- A tapered plug in a reagent pump's cock is drawn into its barrel by a spring. This part lies between spring and barrel. It must turn with the plug, or friction could unscrew the button that carries the spring.
- Datum: plug axis and the barrel's foot, a flat ring from 7.9 to 14 mm in diameter.
- The plug is 7.9 mm across at that level and widens upward by 1 in 10. A flat, 3.1 mm from its axis, begins 1 mm above the barrel's foot and runs down past it. With wear the plug sinks by up to 1 mm.
- Spring below: 10.6 mm outside, 0.9 mm wire, 18 N.
- The button's rim, 12.8 mm across, stands 1.4 mm below the barrel's foot.
- Motion: a quarter turn each way.
- Dry, at 10 to 30 °C. The works need 8,000 a year.

Something has to slide when the plug turns, and it should be this washer on the barrel, not the spring on the button. The hole is therefore D-shaped and keyed to the plug's flat. Friction of about 18 N × 0.2 × 5.3 mm = 19 N·mm then goes into the plug. PP is enough for a dry part, and a mould forms the D directly.

The hole is 8.1 mm across, 0.2 mm more than the plug. After the plug has sunk 1 mm it is 0.1 mm thicker here, and still free.

The spring's coil, 9.7 mm in mean diameter, stands under the barrel's ring. The washer is squeezed and hardly bent, so 0.8 mm of thickness will do, and 0.6 mm stays free above the button. The outside is 12.8 mm, 1.1 mm beyond the spring all round.

The model, in CadQuery:

```python
"""Plug washer. Origin on the plug's axis, in the underside; the barrel's foot is at z = 0.8."""

import math

import cadquery as cq

PLUG_D = 10
PLUG_TAPER = 0.1
BARREL_Z = 188.6
BARREL_TOP = 210
FOOT_FLAT = 3.1
WASHER_T = 0.8
PLUG_SINK = 0.35


def cone_d(z):
    """The barrel's bore, so high above the bench."""
    return PLUG_D + PLUG_TAPER * (z - BARREL_TOP)


def plug_d(z):
    return cone_d(z + PLUG_SINK)


# turns with the plug, so that nothing unscrews the button
hole_r = plug_d(BARREL_Z) / 2 + 0.1
flat_y = -(FOOT_FLAT + 0.05)
flat_x = math.sqrt(hole_r**2 - flat_y**2)

hole = (
    cq.Workplane("XY")
    .moveTo(-flat_x, flat_y)
    .threePointArc((0, hole_r), (flat_x, flat_y))
    .close()
    .extrude(WASHER_T)
)
washer = cq.Workplane("XY").circle(6.4).extrude(WASHER_T).cut(hole)

result = washer
```
